The part is the outer side of a robot's flipper, a swinging arm with its own track. It takes the swing torque from the shaft and closes the belt's space against stones. X runs from pivot to tip; Z is outward from the shaft's end face.

- Shaft: 16.96 mm. At radius 5.3 its end has three M4 threads (60°, 180°, 300°) and three 3 mm pins (0°, 120°, 240°) standing 2.7 mm out, with 0.3 mm chamfers.
- Root pulley: 62.8 mm across, ends at Z 0, rotates. Its 25 × 32 × 4 bearing, Z −5 to −1, must run on this part and float endwise.
- Two spacers with M3 threads end at Z +1, at X 52, Y ±19.5. The tip axle's M5 clamping face is at X 100, Z +1.
- Tip wheel: radius 41, ends at Z −1. Its centre lies 1 mm off the tip axle's, which is at X 100, and is turned round it to tension the belt.
- Belt edge at Z −6; a loose belt support between its runs ends at Z −5.8 and needs an end stop.
- Torque: 15.5 N m. Outward limit: Z +7.
- 200 a year.

Three jobs meet at the pivot, so a boss is milled in one piece with the 3 mm plate. Its 17 mm bore locates on the shaft. Its 24.99 mm journal carries the pulley's bearing, with 0.5 mm of end float before the shoulder.

The pins carry the torque and the M4 screws clamp. Each pin takes 15,500 / 5.3 / 3 = 975 N on 3 × 2.4 mm, or 135 MPa, about half of 6061's yield strength.

The plate lies from Z +1 to +4, on the spacers and the tip's clamping face, and clears the pulley by 1 mm. Along both edges, 3 mm lips reach in to Z −5.6. They stop the belt support 0.2 mm from its end and close the gap beside the belt. They end at X 75, and are cut back round the root pulley. Where its eccentric stands worst, the tip wheel's rim comes within 0.2 mm of them, and that is too little: the M5 screw has 0.25 mm of play each way in its 5.5 mm hole, and a plate turned that far on the shaft brings a lip 0.2 mm nearer, so the wheel can rub. The lips must end at X 74, which leaves 0.5 mm.

Lips and boss stand on the same side, so nearly all milling is done from there.

The model, in build123d:

```python
"""Outer flipper plate. The shaft locates it; its boss slides in the root pulley's bearing.
Z 0 is the plate's inner face here, which is the brief's Z +1. Names that end in _Y are distances from the robot's centre plane."""

import math
from build123d import *

FLIPPER = 100
LEAD_IN = 0.4
JOURNAL, FLOAT = 0.01, 0.5  # a shaft over (k5) or under (g6) its bearing's bore; end float of the bearing that doesn't locate
CLEARANCE = {2.5: 2.9, 3: 3.4, 4: 4.5, 5: 5.5}
BELT_PITCH = 5
PITCH_LINE = 0.42
MAIN_TEETH = 40
FACE_BEARING = (25, 32, 4)
FACE_SHOULDER = 27.2
SHAFT_D = 17
SHAFT_END_Y = 142
ROOT_END_Y = 142
OUTER_Y = 143
PLATE_T = 3
OUTER_LIP = 6.6
LIP_T = 3
PLATE_END_R, PLATE_ROOT, PLATE_KNEE, PLATE_SHOULDER = 21, (10, 31.5), (75, 35), (90, 31)
SPACERS = [(52, -19.5), (52, 19.5)]
SHAFT_BOLT_R = 5.3
BELOW = (Align.CENTER, Align.CENTER, Align.MAX)
FLIP = Rot(180, 0, 0)


def polar(r, angle):
    return r * math.cos(math.radians(angle)), r * math.sin(math.radians(angle))


def circle_of(r, count, start=0):
    return [polar(r, start + 360 * k / count) for k in range(count)]


def on_top(z, points):
    """Places on a face that looks up."""
    return [Pos(x, y, z) for x, y in points]


def on_bottom(z, points):
    """Places on a face that looks down."""
    return [Pos(x, y, z) * FLIP for x, y in points]


def drilled(places, d, depth, lead_in=0):
    with Locations(*places):
        Cylinder(d / 2, depth, align=BELOW, mode=Mode.SUBTRACT)
        if lead_in:
            Cone(d / 2, d / 2 + lead_in, lead_in, align=BELOW, mode=Mode.SUBTRACT)


def spun(*profile, chamfer_by=LEAD_IN, mode=Mode.ADD):
    """Revolves (diameter, z) corners about Z. They run counter-clockwise; square outer corners are chamfered."""
    corners, points = [Vector(d / 2, z) for d, z in profile], []
    for a, b, c in zip(corners[-1:] + corners, corners, corners[1:] + corners[:1]):
        come, go = (b - a).normalized(), (c - b).normalized()
        size = min(chamfer_by, 0.25 * (b - a).length, 0.25 * (c - b).length)
        points += [b - come * size, b + go * size] if size >= 0.15 and b.X > 0 and come.cross(go).Z > 0.999 else [b]
    with BuildSketch(Plane.XZ, mode=Mode.PRIVATE) as section:
        Polygon(*points, align=None)
    revolve(Plane.XZ * section.sketch_local, Axis.Z, mode=mode)


def pitch_radius(teeth):
    return teeth * BELT_PITCH / math.tau


def pulley_d(teeth):
    return round(2 * (pitch_radius(teeth) - PITCH_LINE), 1)


SHAFT_BOLTS = circle_of(SHAFT_BOLT_R, 3, 180)
SHAFT_PINS = circle_of(SHAFT_BOLT_R, 3)


def flipper_plan(root_r):
    """The plate's outline, with root_r round the pivot."""
    side = [polar(root_r, 88), PLATE_ROOT, PLATE_KNEE, (PLATE_KNEE[0], PLATE_SHOULDER[1] + 0.5), PLATE_SHOULDER, (FLIPPER, PLATE_END_R)]
    with BuildSketch(mode=Mode.PRIVATE) as plan:
        with BuildLine():
            Polyline(*side)
            Polyline(*[(x, -y) for x, y in side])
            CenterArc((0, 0), root_r, 88, 184)
            CenterArc((FLIPPER, 0), PLATE_END_R, -90, 180)
        make_face()
        fillet([v for v in vertices() if any((v - Vector(x, s * y)).center().length < 0.01 for x, y in (side[0], side[3], side[5]) for s in (-1, 1))], 2.2)
    return plan.sketch


def flipper_lips(root_r):
    """The lips are the belt support's end stop, and keep stones out."""
    (x0, y0), (x1, y1) = PLATE_ROOT, PLATE_KNEE
    with BuildSketch(mode=Mode.PRIVATE) as lips:
        Polygon((x0, y0 - LIP_T), (x1 - 3.5, y1 - LIP_T), (x1, y1 - 1), (x1, y1), (x0, y0), align=None)
        mirror(about=Plane.XZ)
        Circle(root_r + 0.6, mode=Mode.SUBTRACT)
    return lips.sketch


journal, boss = FACE_BEARING[0] - JOURNAL, ROOT_END_Y - 1 - FACE_BEARING[2] - OUTER_Y
shoulder = boss + FACE_BEARING[2] + FLOAT
with BuildPart() as plate:
    extrude(flipper_plan(PLATE_END_R), PLATE_T, dir=(0, 0, 1))
    extrude(flipper_lips(pulley_d(MAIN_TEETH) / 2), OUTER_LIP, dir=(0, 0, -1))
    spun((0, boss), (journal - 2 * LEAD_IN, boss), (journal, boss + LEAD_IN), (journal, shoulder), (FACE_SHOULDER, shoulder),
         (FACE_SHOULDER, 0), (0, 0), chamfer_by=0)
    drilled(on_bottom(boss, [(0, 0)]), SHAFT_D, SHAFT_END_Y - OUTER_Y - boss, LEAD_IN)
    drilled(on_top(PLATE_T, SHAFT_BOLTS), CLEARANCE[4], PLATE_T - boss)
    drilled(on_bottom(SHAFT_END_Y - OUTER_Y, SHAFT_PINS), 3.05, 3)  # three pins carry the torque
    drilled(on_top(PLATE_T, SPACERS), CLEARANCE[3], PLATE_T)
    drilled(on_top(PLATE_T, [(FLIPPER, 0)]), CLEARANCE[5], PLATE_T)

result = plate.part
```
